A pusher on overhead rails sweeps bags off a conveyor. Four posts hold those rails above the conveyor's beams.

- Heights from the floor: beam top 2,400 mm, underside of the rail's saddle plate 2,792 mm.
- The beam is 100 mm wide; the post's centre lies 32 mm outside the beam's centre line.
- The beam is a steel tube: under two of the posts its wall is 2 mm and its corners are rounded to 4 mm, under the other two 3 mm and 6 mm.
- The conveyor's side plate, 6 mm thick, stands on the beam; its outer face lies 34 mm inside the beam's centre line.
- Saddle plate: 76 mm along the beam, 120 mm across it, centred on the post.
- Its two M8 screws sit 45 mm either side of centre, across the beam, and their tips must stay free.
- Loads on each post: 2 kN down, and 540 N across the beam at the top when the pusher works at its peak.
- Joined permanently at both ends, indoors.
- 120 a year.

This is a short column with a sideways push, so a plain length of rectangular tube does it, on a base plate. I take 60 × 40 × 2.5 mm in S235, sawn square to 384 mm, welded at both ends and painted with the frame.

The 60 mm side lies along the beam. Under the 76 mm saddle that leaves 8 mm on each side for the weld. Across the beam the post is 40 mm, so it ends 20 mm from centre and the screws at 45 mm stay clear. It overhangs the beam's edge by 2 mm. As the beam's corner is rounded, the post's outer wall would have no flat to stand on without the base plate, and the weld there would have to bridge a gap of 2 to 6 mm.

The push acts on the tube's weaker axis. Treated as a free-standing cantilever, the post sees 540 N × 384 mm = 207 N m, and over 5.9 cm³ that is 35 MPa. The vertical load adds about 4 MPa. The post itself needs no gusset.

Standing straight on the beam, the post is too weak at its foot. It is then 392 mm long, and 540 N × 392 mm = 212 N m comes down as a pair of 5.6 kN forces in walls 37.5 mm apart, and the inner one lands on the beam's top wall, 13 mm from the centre line. Even shared by 200 mm of beam, it bends a 2 mm wall to about 610 MPa, and S235 yields at 235 MPa.

So the post has a base plate 8 mm thick, 100 mm along the beam and 94 mm across it, welded on first, while all four sides are open. The plate butts against the conveyor's side plate and is welded to it and to the beam; on the outside it reaches 8 mm past the post, which leaves room for the weld. Under that edge, the weld to the beam fills the groove at the rounded corner. The four posts are alike, and those on the opposite beam are turned half round. I ask the designer of the conveyor's frame to leave the side plate's own weld off these 100 mm, so that the base plate can butt.

The plate spans 83 mm, from the side plate to the beam's outer wall, which lies 17 mm outside the post's centre. The side plate takes (212 N m + 2 kN × 17 mm) / 83 mm = 3 kN. At the post's inner wall, 47 mm away, that bends the base plate with 140 N m, and over 1.07 cm³ that is about 130 MPa. The side plate stands on edge and spreads the 3 kN along the beam. Even shared by 200 mm, 12 mm from the beam's inner wall, it bends a 2 mm top wall to about 205 MPa, which is still below yield.

The model, in build123d:

```python
"""Rail post."""

import functools
from build123d import *

def box(w, h, wall):
    return {"type": "box", "w": w, "h": h, "wall": wall, "r": 2 * wall}


WHITE = "#e6e4e1 paint"
TUBE_60X40 = box(60, 40, 2.5)
PUSH_LOW = 2800
SADDLE_T = 8
LINE_TOP = 2400
POST_BASE_W, POST_BASE_T = 100, 8
POST_BASE_Y = (-66, 28)  # from the conveyor's side plate to 8 past the post
PIECES = {}


def listed(title, **entry):
    def enter(make):
        make = functools.cache(make)
        make.title = title or make.__name__[5:].replace("_", " ").capitalize()
        PIECES[make.title] = entry if "bought" in entry else {"folder": make.__name__[5:], **entry}
        return make
    return enter


def made(finish, material="mild steel S235"):
    return listed(None, material=material, finish=finish)


def stock(section, z0, z1):
    """A length of tube, bar, channel or angle along Z."""
    kind, w, h, wall = (section.get(k) for k in ("type", "w", "h", "wall"))
    with BuildSketch(Plane.XY.offset(z0)) as outline:
        if kind in ("round", "tube"):
            Circle(section["d"] / 2)
            if wall:
                Circle(section["d"] / 2 - wall, mode=Mode.SUBTRACT)
        elif kind == "box":
            RectangleRounded(w, h, section["r"])
            RectangleRounded(w - 2 * wall, h - 2 * wall, section["r"] - wall, mode=Mode.SUBTRACT)
        elif kind == "rect":
            Rectangle(w, h)
        else:
            corner = (Align.MIN if kind == "angle" else Align.CENTER, Align.MIN)
            Rectangle(w, h, align=corner)
            with Locations((wall if kind == "angle" else 0, wall)):
                Rectangle(w if kind == "angle" else w - 2 * wall, h, align=corner, mode=Mode.SUBTRACT)
    extrude(outline.sketch, z1 - z0)


def sawn(section, z0, z1=None):
    """A plain sawn length, from z0 to z1, or z0 to each side of its middle."""
    with BuildPart() as p:
        stock(section, *((-z0, z0) if z1 is None else (z0, z1)))
    return p.part


@made(WHITE)
def make_rail_post():
    """With its base plate welded on; Y runs away from the conveyor."""
    post, (inner, outer) = sawn(TUBE_60X40, LINE_TOP + POST_BASE_T, PUSH_LOW - SADDLE_T), POST_BASE_Y
    with BuildPart() as p:
        add(post)
        with Locations((0, (inner + outer) / 2, LINE_TOP + POST_BASE_T / 2)):
            Box(POST_BASE_W, outer - inner, POST_BASE_T)
    return p.part


result = make_rail_post()
```
